This part closes a micro servo's gear room, holds the upper ends of its shafts and carries the mounting ears. Datum: mid-length, lower seam; X toward the output, Z up; mm.

- Middle case: outline 20.5 x 8.2; its lip, 7.16 wide with round ends about X ±6.15, rises 0.6, posts within it 3.6.
- Four M1 screws from below at X ±9.35, Y ±3.2, reaching Z 2.9 at most.
- Gear pins: 1 mm at X 1.75, up to Z 7.6, about 55 N; 0.8 mm at X -2.15, up to Z 4.5.
- Gears on those pins: tops at Z 5.93 (2.72 across, over a 6.18 wheel ending at 3.65) and Z 3.68.
- Output at X 6.15: wheel 6.84 across, Z 3.9 to 5.9; ball bearing 4 x 7 x 2 from Z 6.05, 78 N; 3.8 spline above.
- Chassis: M2 screws at X ±12.2, plate at Z 0, the room above it 9 wide.

Scuffs and dust; 1,500 a year.

The pin and bearing seats must stay true to each other under load, so I mill them in one set-up in 6061-T6, then anodise with these seats masked. A 10 µm film would take about 10 µm off each bore: the 1 mm pin has only 8 µm of play, and the bearing's press would double to 0.02 mm.

A roof at full height over the whole case would be dead weight. The body stops at Z 5.2, and only a boss over the output, with a narrower lobe over the 1 mm pin, goes on to 8.6. Side walls are 0.5 mm and the ceiling 0.4.

The bearing seat is 6.99 mm for a light press. Above it the metal is relieved to 5.6 mm, clear of the inner ring. The pin seats are blind, so a smaller drilled hole runs on past each to take the broach's chips, leaving 0.4 mm of skin. The 0.8 mm pin gets 0.02 mm of play, to absorb position errors between the two cases. The faces round both seats keep the gears down with 0.05 mm of play.

The ears are 0.8 mm thick with 2.1 mm holes and blend into the body. Pilot holes of 0.9 mm let the screws form their threads.

The part in CadQuery (millimetres):

```python
"""Top case."""

import math
import cadquery as cq

LENGTH, WIDTH, EDGE_R = 20.5, 8.2, 0.5
TOP_H = 5.2
WALL, SKIN = 0.5, 0.4  # side walls; ceiling, and the metal left over the blind pin holes
ROOM_R = WIDTH / 2 - WALL
BOSS_R, BOSS_H = 4.15, 3.4
BOSS_Z = TOP_H + BOSS_H
LOBE_R, LOBE_BLEND = 2.8, 1.1  # the lobe beside the boss covers the last pinion
CHAMFER = 0.3  # cut bright after anodising
CHAMFER_END = 2.5  # from the output axis to where the chamfer runs out beside the boss
CHAMFER_RUN = 1.9  # radius of that run-out
EAR_SPAN, EAR_W, EAR_T, EAR_R, EAR_BLEND = 28.7, 5.9, 0.8, 0.8, 2.6
EAR_PITCH, EAR_HOLE = 24.4, 2.1  # M2 mounting screws
SCREW_INSET = 0.9
PILOT_D = 0.9
PILOT_DEPTH = 3.8
SCREWS = [(sx * (LENGTH / 2 - SCREW_INSET), sy * (WIDTH / 2 - SCREW_INSET)) for sx in (-1, 1) for sy in (-1, 1)]
STAGES = [(0.15, 10, 40, 0.6), (0.15, 12, 40, 0.6), (0.15, 12, 40, 0.6), (0.15, 12, 40, 1.1), (0.2, 11, 33, 2)]
LEVEL_GAPS, END_PLAY, STACK_PLAY = [0.15, 0.2, 0.2, 0.2, 0.25], 0.03, 0.05  # the gap under each wheel
CENTRES = [m * (pinion + wheel) / 2 for m, pinion, wheel, _ in STAGES]
LEVELS = [sum(s[3] for s in STAGES[:k]) + sum(LEVEL_GAPS[:k + 1]) for k in range(len(STAGES))]
WHEEL_TOPS = [z + s[3] for z, s in zip(LEVELS, STAGES)]
OUTPUT_X = (LENGTH - WIDTH) / 2
PIN_B_X = OUTPUT_X - CENTRES[4]
PIN_C_X = PIN_B_X - CENTRES[1]
GEAR_TOPS = [z - END_PLAY for z in LEVELS[2:4]] + [z + END_PLAY for z in WHEEL_TOPS[3:]]  # gears 3 and 4 ride on the pinions of gears 1 and 2
PIN_B_D, PIN_B_L, PIN_C_D, PIN_C_L = 1, 9.8, 0.8, 5.5
PIN_PLAY = 0.008
PIN_TOP_PLAY = 0.1
PIN_MOUTH = 0.2
PIN_C_PLAY = 0.02
BEARING_OD = 7
BEARING_W = 2
BEARING_Z = WHEEL_TOPS[4] + LEVEL_GAPS[0]
BEARING_SEAT = BEARING_OD - 0.01
SEAT_LEAD = 0.1
SHAFT_HOLE, RELIEF_D, RELIEF_H = 4.2, 5.6, 0.1
CEILING_Z = TOP_H - SKIN
PIN_BOSS_D, PINION_ROOM_R = 2, 2.1
PIN_BOSS_Z, WHEEL_ROOM_Z = GEAR_TOPS[2] + STACK_PLAY, GEAR_TOPS[3] + STACK_PLAY  # the faces that keep the gears down
BOSS_RELIEF_Z = WHEEL_TOPS[3] + 0.3  # pin C's boss is cut back to here over the fourth wheel
DECK_T = 1
BEAM_T = 2.2
PINS = [(PIN_B_X, PIN_B_D, -BEAM_T, PIN_B_L, WHEEL_ROOM_Z, PIN_PLAY), (PIN_C_X, PIN_C_D, -DECK_T, PIN_C_L, PIN_BOSS_Z, PIN_C_PLAY)]
CHIP_ROOMS = [(0.9, BOSS_Z - SKIN), (0.75, CEILING_Z)]
PILOT_PLAY = 0.02
LIP_W = 0.33
DECK_R = ROOM_R - PILOT_PLAY - LIP_W


def cylinder(x, z, radius, height):
    return cq.Workplane("XY", origin=(x, 0, z)).circle(radius).extrude(height)


def stadium(x0, x1, radius, z, height):
    """Two half circles about x0 and x1, and the straights between them."""
    return cq.Workplane("XY", origin=((x0 + x1) / 2, 0, z)).slot2D(x1 - x0 + 2 * radius, 2 * radius).extrude(height)


def turned(x, profile):
    """A solid of revolution about the upright axis at x, from (radius, z) points."""
    return cq.Workplane("XZ", origin=(x, 0, 0)).polyline(profile).close().revolve(360, (0, 0), (0, 1))


def ears():
    """Both ears and the case between them; hollow blends run into the case's round edges."""
    edge = cq.Vector(LENGTH / 2 - EDGE_R, WIDTH / 2 - EDGE_R)
    rise = EAR_W / 2 + EAR_BLEND - edge.y
    blend = edge + cq.Vector(math.sqrt((EAR_BLEND + EDGE_R) ** 2 - rise**2), rise)
    touch = edge + (blend - edge).normalized() * EDGE_R
    return (
        cq.Workplane("XY")
        .lineTo(0, WIDTH / 2)
        .lineTo(edge.x, WIDTH / 2)
        .tangentArcPoint((touch.x, touch.y), relative=False)
        .tangentArcPoint((blend.x, EAR_W / 2), relative=False)
        .lineTo(EAR_SPAN / 2 - EAR_R, EAR_W / 2)
        .tangentArcPoint((EAR_SPAN / 2, EAR_W / 2 - EAR_R), relative=False)
        .lineTo(EAR_SPAN / 2, 0)
        .close()
        .extrude(EAR_T)
        .mirror("XZ", union=True)
        .mirror("YZ", union=True)
        .cut(cq.Workplane("XY").rarray(EAR_PITCH, 1, 2, 1).circle(EAR_HOLE / 2).extrude(EAR_T))
    )


def boss():
    return (
        cylinder(OUTPUT_X, TOP_H, BOSS_R, BOSS_H)
        .union(stadium(PIN_B_X, OUTPUT_X, LOBE_R, TOP_H, BOSS_H))
        .edges("|Z")
        .filter(lambda e: PIN_B_X + 0.5 < e.Center().x < OUTPUT_X and abs(abs(e.Center().y) - LOBE_R) < 0.01)
        .fillet(LOBE_BLEND)
        .intersect(cq.Workplane("XY", origin=(0, 0, TOP_H)).rect(LENGTH, WIDTH).extrude(BOSS_H))
    )


def chamfer_ends():
    """Centres of the six run-outs of the top chamfer, round the boss."""
    out = WIDTH / 2 + CHAMFER_RUN - CHAMFER
    return [(OUTPUT_X + dx, side * dy) for side in (-1, 1) for dx, dy in ((-CHAMFER_END, out), (CHAMFER_END, out), (out, CHAMFER_END))]


def wheel_room():
    """The room for the output wheel and the last pinion, under the boss and its lobe."""
    return cylinder(OUTPUT_X, 0, ROOM_R, WHEEL_ROOM_Z).union(stadium(PIN_B_X, OUTPUT_X, PINION_ROOM_R, 0, WHEEL_ROOM_Z))


case = (
    cq.Workplane("XY")
    .rect(LENGTH, WIDTH)
    .extrude(TOP_H)
    .edges("|Z")
    .fillet(EDGE_R)
    .faces(">Z")
    .edges()
    .chamfer(CHAMFER)
    .union(cq.Workplane("XY").center(OUTPUT_X, 0).rect(2 * CHAMFER_END, WIDTH).extrude(TOP_H))
    .union(cq.Workplane("XY").center(LENGTH / 2 - WIDTH / 4, 0).rect(WIDTH / 2, 2 * CHAMFER_END).extrude(TOP_H))
)
for x, y in chamfer_ends():
    case = case.cut(cq.Workplane(obj=cq.Solid.makeCone(0, CHAMFER_RUN, CHAMFER_RUN, cq.Vector(x, y, TOP_H - CHAMFER_RUN))))
case = case.union(boss()).union(ears())

# Gear room, with a boss for pin C
case = (
    case.cut(stadium(-OUTPUT_X, OUTPUT_X, ROOM_R, 0, CEILING_Z))
    .union(cylinder(PIN_C_X, PIN_BOSS_Z, PIN_BOSS_D / 2, CEILING_Z - PIN_BOSS_Z))
    .cut(cylinder(PIN_B_X, 0, DECK_R, BOSS_RELIEF_Z))
    .cut(wheel_room())
)

# Bearing seat with its lead-in, relieved over the inner ring
seat_top = BEARING_Z + BEARING_W
case = case.cut(
    turned(
        OUTPUT_X,
        [
            (0, WHEEL_ROOM_Z),
            (BEARING_SEAT / 2 + SEAT_LEAD, WHEEL_ROOM_Z),
            (BEARING_SEAT / 2, WHEEL_ROOM_Z + SEAT_LEAD),
            (BEARING_SEAT / 2, seat_top),
            (RELIEF_D / 2, seat_top),
            (RELIEF_D / 2, seat_top + RELIEF_H),
            (SHAFT_HOLE / 2, seat_top + RELIEF_H),
            (SHAFT_HOLE / 2, BEARING_Z + BOSS_H),
            (0, BEARING_Z + BOSS_H),
        ],
    )
)

for (x, diameter, foot, length, mouth, play), (drilled, floor) in zip(PINS, CHIP_ROOMS):
    radius = (diameter + play) / 2
    top = foot + length + PIN_TOP_PLAY
    case = case.cut(
        turned(
            x,
            [
                (0, mouth),
                (radius + PIN_MOUTH, mouth),
                (radius, mouth + PIN_MOUTH),
                (radius, top),
                (drilled / 2, top),
                (drilled / 2, floor),
                (0, floor),
            ],
        )
    )

case = case.cut(cq.Workplane("XY").pushPoints(SCREWS).circle(PILOT_D / 2).extrude(PILOT_DEPTH))

result = case
```
